- Purpose: surrounds the fixed part of the last reducer on a robot's wrist, shields it from knocks, and holds the fixed zero mark for the turning tool flange.
- Datum: end face of the wrist casting and the tool axis, heights toward the tool.
- Casting: round end of 112 mm, 12 M3 threads on a 103 mm circle from 0°, two 3 mm dowels standing 5 mm out on the same circle at 15° and 165°.
- Reducer: 90 mm across and 27 mm high, already bolted down. The ring carries none of its load.
- Tool flange: 80 mm across, turning, from +31.5 upward.
- A zero gauge reaches from the flange to 3 mm holes at +22.5, at 45° and 225°. The zero must hold within 0.02°.
- Fitted from the tool side with a straight driver.
- Indoors, wiped with a damp cloth; 400 a year.

Since the reducer has its own screws, this ring only has to stay put and survive knocks. It is turned from 6061-T6 and painted on the outside only. The bore, the face on the casting, and the dowel and gauge holes are masked, as a coat of paint would fill their play.

The bore is 90.1 mm, so it slips over the reducer. The dowels set its angle: their holes are 3.02 mm, and the dowels stand 103 × sin 75° = 99.5 mm apart, so the play turns the zero by about 0.01°.

Outside, the ring starts at the casting's 112 mm and slopes in to 100 mm. It ends level with the reducer at 27 mm, 4.5 mm short of the turning flange.

The screw heads sit 7 mm above the casting. Above each one a 6.5 mm scallop is cut through the slope, so head and driver come straight in from the front; 3.2 mm of wall stays behind it. Closed in front, a scallop would run out through the slope in a sharp edge of about 31°, which can cut the hand that wipes the ring; a break of 0.4 mm would leave only 0.2 mm of blunt edge there. So the cutter goes on outward through the rim, and every edge it leaves is about square or blunter. These edges are broken by 0.4 mm before painting. The gauge holes lie between scallops and are 3 mm deep in a wall of almost 5 mm.

The model, in FreeCAD:

```python
"""Wrist ring."""

import math
import FreeCAD as App
import Part
from FreeCAD import Vector

LEAD = 0.5  # lead-in chamfer
SCREW_HOLE = 3.4  # for M3

DIA, RING_TOP, DOWEL = 90, 27, 3  # of the actuator of size 20
DOWEL_DEPTH = 5
DOWEL_RUN = 0.6
ZERO_PLAY = 0.02  # of the two dowels that tie a ring with zero holes to the part that it stands for
WRIST_MARK = (3, 3)
T_PCD, T_COUNT, T_DOWELS = 103, 12, (0, 5)  # the screws and dowels that hold the wrist ring on the casting
WRIST_RING, WRIST_SEAT = ((56, 0), (56, 9), (50, 19), (50, RING_TOP)), 7
WRIST_SCALLOP, WRIST_MARK_ANGLE = 6.5, 45


def polar(radius, angle, z=0):
    return Vector(radius * math.cos(math.radians(angle)), radius * math.sin(math.radians(angle)), z)


def chamfered(points):
    """An outline whose corners (u, v, c) are cut back by c."""
    out = []
    for k, p in enumerate(points):
        if len(p) == 2:
            out.append(p)
            continue
        for q in (points[k - 1], points[(k + 1) % len(points)]):
            share = p[2] / math.dist(p[:2], q[:2])
            out.append((p[0] + (q[0] - p[0]) * share, p[1] + (q[1] - p[1]) * share))
    return out


def turn(points):
    """Revolves an outline of (radius, z) about the z axis."""
    outline = [Vector(r, 0, z) for r, z in chamfered(points)]
    face = Part.Face(Part.makePolygon(outline + outline[:1]))
    return face.revolve(Vector(0, 0, 0), Vector(0, 0, 1), 360)


def wrist_ring_outline():
    first, *middle, last = WRIST_RING
    bore = DIA / 2 + 0.05
    return [(bore, 0, LEAD), (*first, LEAD), *middle, (*last, 1.5), (bore, last[1], LEAD)]


def scallop():
    """The pocket over the screw on the x axis."""
    x, r = T_PCD / 2, WRIST_SCALLOP / 2
    end = x + 2 * WRIST_SCALLOP
    a, b = Vector(x, r, WRIST_SEAT), Vector(x, -r, WRIST_SEAT)
    c, d = Vector(end, -r, WRIST_SEAT), Vector(end, r, WRIST_SEAT)
    wire = Part.Wire([
        Part.Arc(a, Vector(x - r, 0, WRIST_SEAT), b).toShape(),
        Part.LineSegment(b, c).toShape(),
        Part.LineSegment(c, d).toShape(),
        Part.LineSegment(d, a).toShape(),
    ])
    return Part.Face(wire).extrude(Vector(0, 0, RING_TOP))


ring = turn(wrist_ring_outline())
screw_angles = [360 * k / T_COUNT for k in range(T_COUNT)]
ring = ring.cut([Part.makeCylinder(SCREW_HOLE / 2, WRIST_SEAT + 2, polar(T_PCD / 2, angle, -1)) for angle in screw_angles])

# The scallops are open outward, so that they leave no knife edge in the slope; their edges are broken by 0.4 before painting, which is not drawn
pocket = scallop()
ring = ring.cut([pocket.rotated(Vector(0, 0, 0), Vector(0, 0, 1), angle) for angle in screw_angles])

# The blind holes for the ring's two dowels
dowel_angles = [360 * (k + 0.5) / T_COUNT for k in T_DOWELS]
ring = ring.cut([Part.makeCylinder((DOWEL + ZERO_PLAY) / 2, 1 + DOWEL_DEPTH + DOWEL_RUN, polar(T_PCD / 2, angle, -1))
                 for angle in dowel_angles])

# The reamed holes that give an axis's zero
mark_dia, mark_depth = WRIST_MARK
ring = ring.cut([Part.makeCylinder(mark_dia / 2, mark_depth + 1,
                                   polar(WRIST_RING[-1][0] - mark_depth, angle, RING_TOP - 4.5), polar(1, angle))
                 for angle in (WRIST_MARK_ANGLE, WRIST_MARK_ANGLE + 180)])

result = ring.removeSplitter()
Part.show(result)
```
